Design the straight member of a robot's forearm, between two castings whose shoulders are 470 mm apart.

Each casting has a spigot 75.5 mm across and 36 mm long; the joint must have no play. Twelve radial M3 threads lie in it, 5.5 mm from the shoulder, the first at 15°. Over those screws goes a rubber ring, 11 mm wide, that wants a seat of 81.6 mm diameter. A cable bundle about 4 mm thick runs inside.

Sudden braking bends the elbow end with 204 N·m, and off-centre loads twist the member with about 40 N·m. Stiffness matters more than strength: 98 N at the far end may bend it by 0.1 mm at most. Keep it light, as the elbow lifts it. It works indoors, with splashes, in plain view. 500 a year.

For bending and twist a round tube is the lightest simple section, and drawn 6061-T6 tube needs work only at its ends. I choose 83 mm outside and a 4.5 mm wall. I is then 858,000 mm⁴, and 98 N at 470 mm bends it 98 × 470³ / (3 × 69,000 × 858,000) = 0.06 mm.

Each end is bored to 75.6 mm over 37 mm, which leaves a 0.05 mm glue gap round the spigot and 1 mm spare in depth. Outside, an 11 mm step of 81.6 mm takes the rubber ring. The wall there is 3 mm, the weakest place: 204,000 / 14,000 = about 15 MPa before the holes, far below yield.

Twelve countersunk holes at each end let the screw heads sit below the ring. They clock the joint and clamp it while the glue cures. An indexing jig sets their angles.

The part in CadQuery (millimetres):

```python
"""Forearm tube, along z from the elbow's axis: the castings' shoulders lie at z = 70 and z = 540."""

import cadquery as cq

CLEARANCE = {2.5: 2.9, 3: 3.4, 4: 4.5, 5: 5.5}
SUNK_HEAD = 2.24  # ISO 10642, in diameters
SUNK_BELOW = 0.2  # countersunk heads lie this far under a round face
LEAD_IN = 0.5
FOREARM_TUBE = dict(d=83, wall=4.5, bore=75.6, lip_d=81.6, start=70, end=540, band=11, count=12)
TUBE_SPIGOT = 36
TUBE_SCREW = (3, 8)


def countersunk(thread, depth):
    """The cutter of a countersunk hole, with its mouth at the origin and x pointing out."""
    above = 0.2
    r = CLEARANCE[thread] / 2
    sink = SUNK_HEAD * thread + 2 * SUNK_BELOW
    return (
        cq.Workplane("XY")
        .polyline([(-depth, 0), (above, 0), (above, sink / 2 + above), (r - sink / 2, r), (-depth, r)])
        .close()
        .revolve(360, (0, 0), (1, 0))
    )


def forearm_tube_profile():
    t = FOREARM_TUBE
    start, end, band = t["start"], t["end"], t["band"]
    bore, lip, outer = t["bore"] / 2, t["lip_d"] / 2, t["d"] / 2
    inner, seat = outer - t["wall"], TUBE_SPIGOT + 1
    return [
        (bore, start + LEAD_IN),
        (bore + LEAD_IN, start),
        (lip, start),
        (lip, start + band),
        (outer, start + band),
        (outer, end - band),
        (lip, end - band),
        (lip, end),
        (bore + LEAD_IN, end),
        (bore, end - LEAD_IN),
        (bore, end - seat),
        (inner, end - seat - 1),
        (inner, start + seat + 1),
        (bore, start + seat),
    ]


tube = cq.Workplane("XZ").polyline(forearm_tube_profile()).close().revolve(360, (0, 0), (0, 1))

screw_hole = countersunk(TUBE_SCREW[0], FOREARM_TUBE["wall"]).val()
for z in (FOREARM_TUBE["start"] + FOREARM_TUBE["band"] / 2, FOREARM_TUBE["end"] - FOREARM_TUBE["band"] / 2):
    tube = tube.cut(
        cq.Workplane("XY", origin=(0, 0, z))
        .polarArray(FOREARM_TUBE["lip_d"] / 2, 180 / FOREARM_TUBE["count"], 360, FOREARM_TUBE["count"])
        .eachpoint(lambda loc: screw_hole.moved(loc), useLocalCoordinates=True)
    )

result = tube
```
